This is the lower half of a 230 V, 2.1 A control box on top of a ceiling fan unit, wiped with 70% isopropanol. From the middle of its footprint (x, y in mm), the unit's top has holes for two M12 cable glands at (±75, 18) and M4 threads at (±44, −54) and (26, 50), the last for earth; inside go a terminal board on four M3 points at (±35, −56) and (±35, −4), capacitor ears at (−69.5, −56.5) and (69.5, 2.5), and earth points at (±80, 53) and (−27, 50), while the side at y = 65 carries, 25 up, a snap-in mains inlet for 1 mm sheet (x = −55, 32 x 27.5), a rocker (0, 28.5 x 22) and a selector (52, M10 bush, locating peg 9.5 above). A cover closes the roof, 49 up inside, and the ends, 178 apart, with lips at y = ±63.6 hanging down to 42; 2,000 a year.

The cover already supplies the roof and ends, so the base only needs a floor and two long walls. That makes it a plain U with two bends and no corners to weld, laser cut from 1 mm galvanised steel and powder coated against wiping. The inlet's snaps set the 1 mm.

It is 177 mm long and 130 mm wide, with walls 48.3 mm high. This leaves 0.5 mm at each end and 0.7 mm under the roof, so the cover drops on without scraping.

The walls are free along their top edge, and pushing in a plug bends one inward. The cover's lips stand 0.4 mm inside them and stop that movement.

All controls are in one wall, and the 3 mm hole above the selector's bush takes its peg, so the body can't turn with the knob. The glands pass through floor and unit top together, and help to hold the box down. Studs and standoffs are pressed into the floor, so nuts and screws go on from above. Earth points are masked from the coating to give bare metal.

The model, in CadQuery:

```python
"""Box base."""

import cadquery as cq

BOX_T = 1
M4 = 4
M4_HOLE = 4.5
SLOT_PITCH = (75, 21)
BOX_L = 180
BOX_W = 130
BOX_H = 50
INLET_X, SWITCH_X, KNOB_X = -55, 0, 52
INLET_CUT, SWITCH_CUT = (27.5, 32), (28.5, 22)  # IEC 60320 C14 inlet with a T3.15 A fuse; two-pole rocker
SELECTOR_BUSH = 10
SELECTOR_PEG = 9.5
BASE_SCREWS = [(-44, -54), (44, -54)]
GLAND_X, GLAND_Y, GLAND_HOLE = SLOT_PITCH[0], 18, 12.5
GLANDS = [(-GLAND_X, GLAND_Y), (GLAND_X, GLAND_Y)]
STUDS = [(-80, 53), (80, 53), (-27, 50)]  # earth: each motor and the inlet
EARTH_SCREW = (26, 50)  # earth of the housing
CAPACITOR_EAR = 29.5
CAPACITOR_X, CAPACITOR_Y = 69.5, -27
CAPACITOR_STUDS = [(side * CAPACITOR_X, CAPACITOR_Y + side * CAPACITOR_EAR) for side in (-1, 1)]
BOARD_Y = -30
BOARD_HOLES = [(x, y) for x in (-35, 35) for y in (-26, 26)]


def repeated(points, places):
    return [(x + dx, y + dy) for dx, dy in places for x, y in points]


STANDOFFS = repeated(BOARD_HOLES, [(0, BOARD_Y)])


def block(length, width, bottom, top, radius):
    """A block with its two long bottom edges rounded."""
    return (
        cq.Workplane("XY", origin=(0, 0, bottom))
        .box(length, width, top - bottom, centered=(True, True, False))
        .edges("|X and <Z")
        .fillet(radius)
    )


def holes(body, points, d):
    floor = cq.Workplane("XY", origin=(0, 0, BOX_T))
    return body.copyWorkplane(floor).pushPoints(points).hole(d)


# the wall that carries the controls
PANEL = cq.Plane(origin=(0, BOX_W / 2, BOX_H / 2), xDir=(1, 0, 0), normal=(0, 1, 0))

top = BOX_H - BOX_T - 0.7
length = BOX_L - 3 * BOX_T
base = block(length, BOX_W, 0, top, 2 * BOX_T).cut(
    block(length + 2, BOX_W - 2 * BOX_T, BOX_T, top + 1, BOX_T)
)
base = (
    base.copyWorkplane(cq.Workplane(PANEL))
    .moveTo(INLET_X, 0)
    .rect(INLET_CUT[1], INLET_CUT[0])
    .moveTo(SWITCH_X, 0)
    .rect(*SWITCH_CUT)
    .moveTo(KNOB_X, 0)
    .circle(SELECTOR_BUSH / 2 + 0.25)
    .moveTo(KNOB_X, -SELECTOR_PEG)
    .circle(1.5)
    .cutBlind(-BOX_T)
)
base = holes(base, GLANDS, GLAND_HOLE)
base = holes(base, [*BASE_SCREWS, EARTH_SCREW], M4_HOLE)
base = holes(base, STUDS + CAPACITOR_STUDS, M4)
base = holes(base, STANDOFFS, 4.2)

result = base
```
